- Senses suction in a fuel chamber and moves a central button; the other side is vented air.
- Datum: the chamber's centre, on the face of the air-side base.
- Clamped outside a 21 mm circle, between the base (32 mm deep, 29.5 mm wide at its ends) and a gasket.
- Through the rim: M3 screws at (±11.5, ±12); a 1.4 mm fuel port at (0, 13); locating pips, 1.64 mm at the base's face and 1.5 mm at the tip, at (-12.8, 0) and (0, -13.2).
- Centre: gripped between two 10 mm discs by a 1.6 mm rivet. It moves 0.88 mm toward the fuel and 0.4 mm toward the air, and must push with 0.09 N at less than 1 kPa.
- The air chamber is 1.4 mm deep. On the fuel side a valve needle, 8 mm from the centre, comes within 0.2 mm of the clamped sheet's plane.
- Petrol with ethanol, -20 to 60 °C. Quantity: 200,000 a year.

A flat sheet would have to stretch to move, and its tension would upset a 0.09 N force. This one has a slack fold between the discs and the rim. About 5.9 mm of sheet spans a 5.5 mm ring, while the ends of the stroke need less than 5.6 mm, so the fold rolls without stretching.

The fold goes 1 mm toward the air side. That keeps it away from the valve needle and leaves 0.4 mm to the air chamber's floor. Its bends have a 1.2 mm inside radius. The middle is dished 0.3 mm the same way.

Silk coated with nitrile rubber, 0.25 mm thick, is supple, strong and fuel-tight. It is cured to shape on a hot tool, then punched.

The rim is a 29.5 × 32 mm sheet that serves as its own seal on the base. It has 3.2 mm screw holes, a 1.6 mm fuel hole and two 1.7 mm holes for the pips, whose uneven places prevent wrong fitting. The rivet hole is 1.6 mm.

CAD program (CadQuery, mm):

```python
"""Metering diaphragm."""

import cadquery as cq

DEPTH = 32
MID = DEPTH / 2
DIAPHRAGM_T, DISH, FOLD_R, FOLD_DEPTH, FOLD_BEND = 0.25, 0.3, (5.6, 6.8, 8.5, 10), 1, 1.2
RIVET_D = 1.6
PURGE_Y = 29
PURGE_D = 1.4
PIPS = [(-12.8, 0), (0, -13.2)]
PIP_D = 1.6
BASE_W = 29.5
SCREW_GRID = (23, 24)


def bend_arc(before, corner, after, radius, offset):
    """Start, middle and end of the arc at a corner, offset to the left of the middle line."""
    a, b, c = (cq.Vector(*p) for p in (before, corner, after))
    u, v = (b - a).normalized(), (c - b).normalized()
    n1, n2 = cq.Vector(-u.y, u.x), cq.Vector(-v.y, v.x)
    turn = 1 if u.cross(v).z > 0 else -1
    centre = b + (n1 + n2) * (turn * radius / (1 + n1.dot(n2)))
    arc = [centre + n * (offset - turn * radius) for n in (n1, (n1 + n2).normalized(), n2)]
    return [(p.x, p.y) for p in arc]


def strip(points, bend, thickness):
    """The section of a bent strip from its middle line, which is level at both ends."""
    half = thickness / 2
    corners = list(zip(points, points[1:], points[2:]))
    (x0, z0), (x1, z1) = points[0], points[-1]

    s = cq.Workplane("XZ").moveTo(x0, z0 - half)
    for corner in corners:
        start, middle, end = bend_arc(*corner, bend + half, -half)
        s = s.lineTo(*start).threePointArc(middle, end)
    s = s.lineTo(x1, z1 - half).lineTo(x1, z1 + half)
    for corner in reversed(corners):
        start, middle, end = bend_arc(*corner, bend + half, half)
        s = s.lineTo(*end).threePointArc(middle, start)
    return s.lineTo(x0, z0 + half).close()


def metering_sheet():
    return (
        cq.Workplane("XY")
        .box(BASE_W, DEPTH, 4 * FOLD_DEPTH)
        .edges("|Z")
        .fillet(0.5)
        .faces(">Z")
        .workplane(origin=(0, 0, 0))
        .rarray(*SCREW_GRID, 2, 2)
        .hole(2 * 1.6)
        .pushPoints([(0, PURGE_Y - MID)])
        .hole(PURGE_D + 0.2)
        .pushPoints(PIPS)
        .hole(PIP_D + 0.1)
    )


def folded_sheet():
    """Flat rim, a slack fold toward the air side that keeps clear of the inlet needle, and a dished middle."""
    points = zip((0, *FOLD_R, DEPTH), (-DISH, -DISH, -FOLD_DEPTH, -FOLD_DEPTH, 0, 0))
    section = strip([(r, z + DIAPHRAGM_T / 2) for r, z in points], FOLD_BEND, DIAPHRAGM_T)
    return section.revolve(360, (0, 0, 0), (0, 1, 0))


rivet_hole = cq.Workplane("XY").circle(RIVET_D / 2).extrude(2 * FOLD_DEPTH, both=True)

result = folded_sheet().intersect(metering_sheet()).cut(rivet_hole)
```
